Job: hang a spray nozzle below a drone's swinging bar and feed it. Datum: centre of the top face, under the bar; x away from the bar's pivot, mm.
- Bar above: an M5 screw on the axis reaches 12 down; a 2 mm pin at x = -6 reaches 4 down and fixes the direction.
- Hose fitting: M6 male, thread 4.5 long, with a 10 mm sealing shoulder, on the pivot's side.
- Nozzle below, with an upright stem: 9.9 diameter for the first 9, then 8.9 up to 17. An O-ring sits on the thinner part, 13.5 up.
- An M3 x 5 screw from the +x side, 5 above the nozzle's shoulder, enters a 3.1 hole in the stem and holds the nozzle in line.
- Liquid at 3.5 bar, crop chemicals and fertiliser; none may reach the M5 screw.
- 800 a year.

Acetal stands the wet, takes threads cleanly and needs no coating inside its passages. At 800 a year I turn it from 18 mm bar and skip a mould.

Three things share the axis, so they are stacked in 51 mm of length. The M5 thread is at the top, its core hole ending 15.9 mm down. The 5 mm passage starts at 20 mm, which leaves 4.1 mm of solid plastic between liquid and screw. The side inlet enters at 24 mm, and the nozzle's socket takes up the bottom 18 mm.

The socket is stepped: 10 mm for the first 9 mm, then 9 mm. The O-ring thus slides past the retaining screw's hole without touching its edge and seals in the narrower part.

Pressure pushes the stem out with 0.35 MPa x 64 mm² = 22 N, which one M3 screw holds. Flats milled on both sides seat the hose fitting and that screw. A 2.1 mm hole, 5 mm deep, receives the pin.

CAD program (FreeCAD, mm):

```python
"""Nozzle stalk."""

import FreeCAD as App
import Part
from FreeCAD import Vector

BAR_T = 8
STALK_D, STALK_L, STALK_INLET, STALK_FLAT, STALK_BORE = 18, 51, 24, 7.5, 5
STALK_THREAD, INLET_THREAD, INLET_DEPTH = 13.5, 5, 7.5
KEY_R = 6
KEY_L = 12
KEY_HOLE = 2.1
STEM_D, STEM_L, STEM_PEG, PEG_FLAT = 10, 17, 5, 8.5  # the nozzle's plug-in stem
SEAL_D = 9
SEAL_STEP = 9
PITCH = {3: 0.5, 4: 0.7, 5: 0.8, 6: 1, 8: 1.25, 10: 1, 12: 1.5, 16: 1.5}


def facing(origin, normal, x_dir):
    return App.Placement(origin, App.Rotation(x_dir, normal.cross(x_dir), normal, "ZXY"))


def sink(shape, face, d, depth):
    """A hole into the given face."""
    tool = Part.makeCylinder(d / 2, depth, Vector(0, 0, -depth))
    tool.Placement = face
    return shape.cut(tool)


def drill_depth(d, depth):
    return depth + 3 * PITCH[d]


def tap(shape, face, d, depth):
    """A blind thread, and the core hole beyond it."""
    shape = sink(shape, face, d, depth)
    return sink(shape, face, d - PITCH[d], drill_depth(d, depth))


def lead_in(shape, face, d, size=0.5):
    tool = Part.makeCone(d / 2 - size, d / 2 + size, 2 * size, Vector(0, 0, -2 * size))
    tool.Placement = face
    return shape.cut(tool)


def flat(shape, face, width):
    """A flat across the stalk, level with the given face."""
    tool = Part.makeBox(STALK_D, width, 3, Vector(-STALK_D / 2, -width / 2, 0))
    tool.Placement = face
    return shape.cut(tool)


stalk = Part.makeCylinder(STALK_D / 2, STALK_L, Vector(0, 0, -STALK_L))
stalk = tap(stalk, App.Placement(), 5, STALK_THREAD)

key = App.Placement(Vector(-KEY_R, 0, 0), App.Rotation())
stalk = sink(stalk, key, KEY_HOLE, KEY_L - BAR_T + 1)

bottom = facing(Vector(0, 0, -STALK_L), Vector(0, 0, -1), Vector(-1, 0, 0))
stalk = sink(stalk, bottom, STEM_D, SEAL_STEP)
stalk = sink(stalk, bottom, SEAL_D, STEM_L + 1)
stalk = lead_in(stalk, bottom, STEM_D)
stalk = sink(stalk, bottom, STALK_BORE, STALK_L - STALK_INLET + 4)

seal = facing(Vector(0, 0, SEAL_STEP - STALK_L), Vector(0, 0, -1), Vector(-1, 0, 0))
stalk = lead_in(stalk, seal, SEAL_D, (STEM_D - SEAL_D) / 2)

peg = facing(Vector(PEG_FLAT, 0, STEM_PEG - STALK_L), Vector(1, 0, 0), Vector(0, 1, 0))
stalk = flat(stalk, peg, 6)
stalk = sink(stalk, peg, 3, STALK_D / 2)

inlet = facing(Vector(-STALK_FLAT, 0, -STALK_INLET), Vector(-1, 0, 0), Vector(0, 1, 0))
stalk = flat(stalk, inlet, 12)
stalk = sink(stalk, inlet, 6, INLET_THREAD)
stalk = sink(stalk, inlet, 5, INLET_DEPTH)

result = stalk
Part.show(result)
```
